A toy drone senses obstacles by infrared, and stray light from its emitters would blind the receivers nearby. Each emitter needs a hood that lets light out only forward.

Datum: the underside of the emitter's flange, on its axis, forward positive, mm. The emitter has a 3.0 lens, a flange 3.8 across and 1 thick, and a total height of 5.2. Two legs, 0.5 square and 2.54 apart, leave backward.

Four hoods look out of round openings, 5.0 across, in the body's wall, whose outer face is at +4.9. Each opening is split across its middle: the hood drops into the lower half, and the upper shell closes over it. There a rib stands behind at −0.8, and in line with the legs two posts start at +0.3, their inner faces 5.3 apart and outer faces 7.5. These must keep hood and emitter from moving either way. The fifth looks down, hangs on its emitter alone and passes a 5.4 hole. That makes 1,000,000 a year.

One shape serves all five places: a cup pressed in black EPDM, which blocks the light and grips without glue.

It is 5.0 mm across, to fill the opening in the wall, and reaches 5.2 mm forward, level with the lens's tip. The bore is 3.6 mm. The emitter's 3.8 mm flange stretches it. The fifth hood can't fall, as its closed back rests on the flange, and the grip keeps it from riding up the legs.

The back is closed, 0.8 mm thick, with two 0.6 mm holes that the square legs fill at their corners.

Two ears make the back 7.4 mm wide and 1 mm thick. They drop between rib and posts with 0.1 mm to spare, so the hood can't be pushed in or pulled out. The mould parts at these ears. The mouth stands 0.3 mm out of the wall, and a 0.3 mm radius rounds off its edge there.

The part in CadQuery (millimetres):

```python
"""Emitter hood."""

import cadquery as cq

EYE_D = 5
EYE_EAR_W = 7.4
EYE_EAR_T = 1
HOOD_GRIP = 0.2
HOOD_BACK = 0.8
LED_FLANGE_D = 3.8
LED_H = 5.2
LEAD_PITCH = 2.54
LEG_W = 0.5


def make_emitter_hood():
    """A black rubber cup that closes round the emitter's side and back, so that light leaves only at its mouth."""
    back = cq.Workplane("XY", origin=(0, 0, -HOOD_BACK))
    hood = back.circle(EYE_D / 2).extrude(HOOD_BACK + LED_H).faces(">Z").edges().fillet(0.3)
    ears = back.rect(EYE_EAR_W, EYE_D - 1).extrude(EYE_EAR_T).edges("|Z").fillet(0.6)
    bore = cq.Workplane("XY").circle((LED_FLANGE_D - HOOD_GRIP) / 2).extrude(LED_H)
    leads = (
        cq.Workplane("XY")
        .pushPoints([(-LEAD_PITCH / 2, 0), (LEAD_PITCH / 2, 0)])
        .circle(LEG_W / 2 + 0.05)
        .extrude(-HOOD_BACK)
    )
    return hood.union(ears).cut(bore).cut(leads)


result = make_emitter_hood()
```
